A nitrogen tank feeds a pressure regulator directly below it. The two are fixed to different pieces, so their ports never line up exactly. Design the line between them; one a year.

- Both ports are 6 mm compression fittings on one vertical axis, facing each other. The pipe seats are 71.4 mm apart, and each nut covers the last 12 mm.
- Pressure: 100 bar.
- After setting by hand, up to 0.6 mm of sideways and 1 mm of lengthwise error remains.
- The line goes in with the regulator, through a 176 mm bore on the same axis.
- Vacuum, and 10 g at launch.

A straight pipe between ports this close would pass every misfit on to its fittings. I give it length to flex instead: a level square loop, 60 mm on a side, halfway up. That puts about 280 mm of pipe into a 71 mm gap.

The tube is annealed 304, 6 × 1 mm, which bends by hand and suits cutting rings. At 100 bar the hoop stress in so thick a wall peaks at the bore, at only 10 × (3² + 2²)/(3² − 2²) = 26 MPa. The remaining misfit costs an estimated 125 MPa, against a yield of 205; this is still to be tested.

All five bends have a 15 mm radius, so one former makes them. About 20 mm stays straight at each end, more than the 12 mm the nut needs. The loop's far corner reaches 82 mm from the axis and passes the 88 mm radius of the bore.

The part in OpenSCAD (millimetres):

```openscad
// Gas pipe. Its level loop is set by hand to the tank's union. What then remains, 0.6 mm sideways and 1 mm lengthwise at most, costs 125 MPa.

$fn = 96;
eps = 0.01;

HALF = 280;
DECK_T = 8;
DECK_Z = 96;
DECK_FACE = DECK_Z - DECK_T / 2;
RING_H = 36;
BOWL_SEAT = 28;
PLENUM_LID_T = 4;
TANK_R = 85;
TANK_WALL = 5;
TANK_FLAT_R = 20;
TANK_RING_T = 8;
TANK_BAND = 28;
BOSS_H = 12;
REGULATOR_H = 55;
UNION_H = 8;
PIPE_D = 6;
PIPE_WALL = 1;
PIPE_SEAT = 12;
PIPE_NUT = 14;
PIPE_LOOP = 60;
PIPE_BEND_R = 15;

function direction(a, b) = (b - a) / norm(b - a);

// A straight leg along u, from a distance start to a distance end past p.
module leg(p, u, start, end, d) {
    translate(p + start * u)
        rotate([0, acos(u.z), atan2(u.y, u.x)])
            cylinder(d = d, h = end - start);
}

// A square bend at corner p, from direction u into direction v.
module bend(p, u, v, radius, d) {
    w = cross(u, v);
    c = p + radius * (v - u);
    multmatrix([
        [-v.x, u.x, w.x, c.x],
        [-v.y, u.y, w.y, c.y],
        [-v.z, u.z, w.z, c.z],
        [0, 0, 0, 1]
    ])
        rotate_extrude(angle = 90)
            translate([radius, 0])
                circle(d = d);
}

// A rod that is bent square through the corners, and longer by extra at both ends.
module rod(corners, radius, d, extra = 0) {
    last = len(corners) - 1;
    for (i = [0 : last - 1]) {
        a = corners[i];
        b = corners[i + 1];
        leg(a, direction(a, b),
            i == 0 ? -extra : radius - eps,
            norm(b - a) + (i == last - 1 ? extra : eps - radius), d);
    }
    for (i = [1 : last - 1])
        bend(corners[i], direction(corners[i - 1], corners[i]),
             direction(corners[i], corners[i + 1]), radius, d);
}

// A tube that is bent through the corners.
module tube(corners, radius, d, wall) {
    difference() {
        rod(corners, radius, d);
        rod(corners, radius, d - 2 * wall, eps);
    }
}

TANK_DEPTH = sqrt(pow(TANK_R, 2) - pow(TANK_FLAT_R, 2));
UNION_Z = TANK_RING_T / 2 - DECK_FACE - TANK_BAND / 2 - TANK_DEPTH - TANK_WALL - BOSS_H;
REGULATOR_Z = PLENUM_LID_T - BOWL_SEAT - RING_H - HALF;
PIPE_RISE = UNION_Z - UNION_H - REGULATOR_Z - REGULATOR_H - 2 * (PIPE_NUT - PIPE_SEAT);
PIPE_CORNERS = [
    [0, 0, 0],
    [0, 0, PIPE_RISE / 2],
    [PIPE_LOOP, 0, PIPE_RISE / 2],
    [PIPE_LOOP, PIPE_LOOP, PIPE_RISE / 2],
    [0, PIPE_LOOP, PIPE_RISE / 2],
    [0, 0, PIPE_RISE / 2],
    [0, 0, PIPE_RISE]
];

tube(PIPE_CORNERS, PIPE_BEND_R, PIPE_D, PIPE_WALL);
```
